A rover's solar deck, 466 mm deep, has a folding wing on either side, and this part carries the wing's cells, a bonded laminate of 322 × 428 × 2 mm and 0.23 kg. From the middle of the wing's hinge line, it starts 5 mm out and meets two torque hinges of 3 N m each at ±135 mm, with M3 screws 24 apart and 13 from the line; at its rear end a 0.3 kg flap turns on a second line, 238 mm from the middle, with hinges 85 and 285 mm out and the same screw pattern. The wing must stay at any angle that a hand sets and fold over the deck, left and right are needed, and that makes four a year.

The laminate needs support at its edges and middle, not a full plate. I cut a frame of 360 × 466 mm from 4 mm 6061, as deep as the deck it folds over. Its border is 24 mm wide: the cells overlap that by 5 mm and leave 19 mm free for the hinges. A 14 mm rib supports the middle.

The frame weighs about 0.45 kg. With cells and flap that is 1 kg at 185 mm, or 1.8 N m, against 6 N m from the two hinges, so the wing stays where it is set. A full plate would weigh 1.8 kg and take up most of that reserve.

Eight M3 holes, 8 mm from the edges, are drilled and tapped after cutting; 4 mm is eight turns of thread. They go right through, so the same piece, turned over, serves the other side. The window corners have a 5 mm radius.

CAD program (CadQuery, mm):

```python
"""Wing frame."""

from itertools import product as pairs
import cadquery as cq

DECK = (566, 466)
FRAME_T = 4
FRAME_BORDER = 24
FRAME_RIB = 14
WING_HINGE = 135
HINGE_GAP = 5
HINGE_HOLES = (13, 24)
WING_L = 360
FLAP_HINGE = 100

EDGE = HINGE_GAP
MIDDLE = EDGE + WING_L / 2
WINDOW = (WING_L - 2 * FRAME_BORDER, (DECK[1] - 2 * FRAME_BORDER - FRAME_RIB) / 2)


def hinge_holes(spread, leaf):
    """The holes of two hinges; leaf is -1 on the fixed side and 1 on the moving one."""
    return [(leaf * HINGE_HOLES[0], i * spread + j * HINGE_HOLES[1] / 2) for i, j in pairs((-1, 1), repeat=2)]


flap_holes = [(MIDDLE - y, DECK[1] / 2 + EDGE + x) for x, y in hinge_holes(FLAP_HINGE, -1)]
holes = hinge_holes(WING_HINGE, 1) + flap_holes

windows = (
    cq.Workplane("XY", origin=(MIDDLE, 0, 0))
    .rarray(1, WINDOW[1] + FRAME_RIB, 1, 2)
    .rect(*WINDOW)
    .extrude(FRAME_T)
    .edges("|Z")
    .fillet(5)
)

drills = cq.Workplane("XY").pushPoints(holes).circle(3 / 2).extrude(FRAME_T)

frame = (
    cq.Workplane("XY", origin=(MIDDLE, 0, 0))
    .rect(WING_L, DECK[1])
    .extrude(FRAME_T)
    .edges("|Z")
    .fillet(3)
    .cut(windows)
    .cut(drills)
)

result = frame
```
